Design the front bumper bar of a 40 kg patrol robot. It meets walls and kerbs first, and one of two people lifts the robot by it.

Datum: the robot's middle at ground level, front negative. The bar's middle lies 326 ahead and 110 up. Two upright bracket plates, 3 thick with outer faces at x = ±96, are welded to its back. Each meets it in a round notch square to x, open to the front and a little under half a circle; the notches take a bar of 25. Ribbed plastic plugs for a tube of 25 x 1.5 close the ends and stand 4 proud. The front tyres, 120 in diameter, span x = 207 to 257 on axles 216.5 ahead and 60 up, and each can rise 18. Keep 15 clear of them, cover at least half their width, and stay inside x = ±257.

Loads: 400 N backward on one tip when the robot drives against a post, and 200 N upward in the middle. Outdoors, in rain. 300 a year.

The worst load is the push on a tip, 139 mm outside the bracket: 400 N x 139 mm = 56 N m. A steel tube of 25 x 1.5 has a section modulus of 614 mm³, so it sees 91 MPa, well under the 235 MPa yield of S235. Lifting in the middle gives only 16 MPa. Steel also dents where a thin plastic bar would crack, and it can be welded to its brackets before coating.

The middle 250 mm stay straight, so both brackets sit on straight tube and their notches need no angle. Beyond that each end sweeps back by 15° and runs on for 80 mm, so a post that the robot meets with its corner pushes it aside as well as back. It slides off by itself only where friction is under tan 15° = 0.27; a dry post of concrete or wood will usually hold it, and the robot must then back off. The tips reach x = 238, past the middle of the tyre, and stay at least 18 mm off a fully raised wheel.

Both bends have a radius of 125 mm, five times the diameter, which a thin wall takes without wrinkling. One die makes both.

CAD program (build123d, mm):

```python
"""Bumper. The origin is the middle of the bar, 326 ahead of the robot's middle and 110 above the ground; front is -y."""

from build123d import *

SIDES = (1, -1)
UP = (0, 0, 1)
BUMPER_D = 25
BUMPER_WALL = 1.5
BUMPER_MIDDLE, BUMPER_END, BUMPER_SWEEP, BUMPER_R = 250, 80, 15, 125


def at(point, z=UP, x=None):
    """A place whose z axis points along z."""
    return Plane(point, x_dir=x, z_dir=z).location


def bumper_path():
    with BuildLine() as path:
        Line((-BUMPER_MIDDLE / 2, 0), (BUMPER_MIDDLE / 2, 0))
        for s in SIDES:
            bend = JernArc((s * BUMPER_MIDDLE / 2, 0), (s, 0), BUMPER_R, s * BUMPER_SWEEP)
            PolarLine(bend @ 1, BUMPER_END, direction=bend % 1)
    return path.wire()


def bumper_end(side):
    way = Vector(1, 0).rotate(Axis.Z, BUMPER_SWEEP)
    x, y = BUMPER_MIDDLE / 2 + BUMPER_R * way.Y + BUMPER_END * way.X, BUMPER_R * (1 - way.X) + BUMPER_END * way.Y
    return at((side * x, y, 0), (side * way.X, way.Y, 0), UP)


path = bumper_path()
with BuildPart() as bumper:
    with BuildSketch(Plane(bumper_end(-1))):
        Circle(BUMPER_D / 2)
        Circle(BUMPER_D / 2 - BUMPER_WALL, mode=Mode.SUBTRACT)
    sweep(path=path)

result = bumper.part
```
